Background: an upright slurry pump hangs its impeller below two bearings, and a hydraulic motor drives it from above. Heights are from the impeller's back, upward.

- Impeller: hub from -40 to 0, bore 25 mm with an 8 mm keyway, held by an M8 screw from below. Its running gap must be adjustable by 0.5 mm shims.
- Mechanical seal: 30 mm shaft, wet by sewage at its lower end.
- Lower bearing: 35 mm bore, 21 mm wide, from 63. It floats in its housing.
- Upper bearing: 50 mm bore, 30.2 mm wide, from 145. It takes thrust both ways.
- Motor: mounting face at 199; its 30 mm shaft reaches 70 mm down, with an 8 mm key 22 to 62 mm below the face. There is no room for a coupling.
- Torque 95 N m at 1,900 rpm; side load about 1 kN, 42 mm below the datum.
- 40 yearly.

Sewage reaches the shaft below the seal, so it is turned from 316 stainless bar. Loads allow this soft steel. The side load bends the 30 mm part with about 105 N m at its upper end, which is 39 MPa. The impeller's key presses on the shaft with 79 MPa.

Without room for a coupling, the motor's shaft goes straight into a 30 mm socket with a keyway. The socket ends 2 mm below the motor shaft's tip, so the two never push on each other. It runs up through the upper bearing's 50 mm seat, where there is enough metal round it. The keyway is slotted from above, and ends at 136, 9 mm above the socket's blind floor. In a plain socket the tool would strike solid metal there, with nowhere to run out. So the socket has a turned groove, 38 mm in diameter, from 131 to 136. It clears the keyway's corners, which lie on 37.5 mm, and the 58 mm collar leaves 10 mm of wall round it.

Diameters step up from below: 25, 30, 35, then a 44 mm collar. The lower bearing is pressed on from below against that collar. The upper one comes from above onto a 58 mm collar, and a circlip holds it, so it carries thrust both ways. The shoulder at the impeller lies 0.5 mm above the impeller's back, which leaves room for one shim. An M8 thread in the lower end draws the impeller up.

The model, in CadQuery:

```python
"""Pump shaft. The motor's shaft goes into its socket; shims at its shoulder set the vanes' gap, and take up wear."""

import cadquery as cq

WEB_T = 18
HOUSING_L = 160
SEAL_SHAFT = 30
LOWER_BEARING_Z, THRUST_BEARING_Z = 44, 126  # above the housing's foot
PUMP_MOTOR_FLANGE = (190, 20)
BEARINGS = {  # bore, outside, width
    "Wheel": (20, 47, 14),  # 6204
    "Pinion": (30, 62, 16), "Socket": (40, 68, 15), "Carrier": (35, 72, 17), "Hub": (30, 62, 20),  # NUP206, 6008, 6207, 2206
    "Lower": (35, 80, 21), "Thrust": (50, 90, 30.2),  # 6307, 3210
}
SEAT_FIT = 0.01
SHIM_T = 0.5
DRIVE_D = 25
PISTON_SHAFT = (30, 10, 70, (22, 62))  # diameter, shoulder, length and key
KEYS, KEYWAY = {8: (7, 4), 12: (8, 5)}, 3.3  # DIN 6885, by width: height, and depth in the shaft
SHAFT_GAP = 2  # before a motor shaft's end
CIRCLIPS = {20: (19, 1.3, 1.2, 2.6, 4), 25: (23.9, 1.3, 1.2, 3, 4.4), 50: (47, 2.15, 2, 5.1, 6.9)}  # DIN 471: groove's root and width; thickness, back and lug
PITCH = {3: 0.5, 4: 0.7, 5: 0.8, 6: 1, 8: 1.25, 10: 1.5, 12: 1.75, 16: 2}


def turned(*corners, lead_in=0.5):
    """A round piece, from its half section through (diameter, z), anticlockwise; outside corners get a lead-in chamfer."""
    points, broken = [cq.Vector(d / 2, z) for d, z in corners], []
    for before, corner, after in zip(points[-1:] + points, points, points[1:] + points[:1]):
        back, on = before - corner, after - corner
        square = abs(back.normalized().dot(on.normalized())) < 0.01
        if lead_in and corner.x > 0 and square and on.cross(back).z > 0 and min(back.Length, on.Length) > 2.2 * lead_in:
            broken += [corner + back.normalized() * lead_in, corner + on.normalized() * lead_in]
        else:
            broken.append(corner)
    return cq.Workplane("XZ").polyline([(point.x, point.y) for point in broken]).close().revolve(360, (0, 0, 0), (0, 1, 0))


def blind_thread(z, size, depth):
    """A tapped hole up from z, drilled three pitches deeper than the thread."""
    foot = cq.Workplane("XY", origin=(0, 0, z))
    drill = round(size - PITCH[size] + 0.01, 1)
    return foot.circle(size / 2).extrude(depth).union(foot.circle(drill / 2).extrude(depth + 3 * PITCH[size]))


def key_for(shaft):
    """Width, height and seat depth of this shaft's key."""
    width = 8 if shaft <= 30 else 12
    return width, *KEYS[width]


def key_seat(diameter, low, high):
    """A round-ended key, as it lies on a shaft's +x side."""
    width, height, depth = key_for(diameter)
    return (
        cq.Workplane("YZ", origin=(diameter / 2 - depth, 0, (low + high) / 2))
        .slot2D(high - low, width, 90)
        .extrude(height)
    )


def keyway(bore, low, high):
    """A slotted keyway, on a bore's +x side."""
    return cq.Workplane("XY", origin=(0, 0, low)).box(bore / 2 + KEYWAY, key_for(bore)[0], high - low, centered=(False, True, False))


def circlip_groove(shaft, z):
    """Corners of a DIN 471 groove that begins at z."""
    root, width, *_ = CIRCLIPS[round(shaft)]
    return (shaft, z), (root, z), (root, z + width), (shaft, z + width)


IMPELLER_HUB = 40
PUMP_FOOT = 1 + WEB_T  # the housing's foot on the shaft, from the impeller's back
PUMP_JOURNALS = (PUMP_FOOT + LOWER_BEARING_Z, PUMP_FOOT + THRUST_BEARING_Z)
PUMP_CLIP = PUMP_JOURNALS[1] + BEARINGS["Thrust"][2]
PUMP_MOTOR_Z = PUMP_FOOT + HOUSING_L + PUMP_MOTOR_FLANGE[1]
PUMP_SHAFT_TOP = PUMP_MOTOR_Z - PISTON_SHAFT[3][0] + 4
IMPELLER_KEY, PUMP_KEYWAY = (DRIVE_D, -35, -3), (PISTON_SHAFT[0], PUMP_MOTOR_Z - PISTON_SHAFT[3][1] - 1, PUMP_SHAFT_TOP)
RUN_OUT_D, RUN_OUT = 38, (PUMP_KEYWAY[1] - 5, PUMP_KEYWAY[1])  # turned groove below the socket's keyway, for the slotting tool

stub, low, socket, floor = DRIVE_D - 0.02, 1 - IMPELLER_HUB, PISTON_SHAFT[0], PUMP_MOTOR_Z - PISTON_SHAFT[2] - SHAFT_GAP
lower, upper, collar = BEARINGS["Lower"][0] + SEAT_FIT, BEARINGS["Thrust"][0] + SEAT_FIT, PUMP_JOURNALS[0] + BEARINGS["Lower"][2]

result = (
    turned((0, low), (stub, low), (stub, SHIM_T), (SEAL_SHAFT, SHIM_T), (SEAL_SHAFT, PUMP_JOURNALS[0] - 0.5), (lower, PUMP_JOURNALS[0] - 0.5), (lower, collar), (44, collar),
           (44, floor - 10), (58, floor - 10), (58, PUMP_JOURNALS[1]), (upper, PUMP_JOURNALS[1]), *circlip_groove(upper, PUMP_CLIP), (upper, PUMP_SHAFT_TOP),
           (socket, PUMP_SHAFT_TOP), (socket, RUN_OUT[1]), (RUN_OUT_D, RUN_OUT[1]), (RUN_OUT_D, RUN_OUT[0]), (socket, RUN_OUT[0]), (socket, floor), (0, floor))
    .cut(blind_thread(low, 8, 18))
    .cut(key_seat(*IMPELLER_KEY))
    .cut(keyway(*PUMP_KEYWAY))
)
```
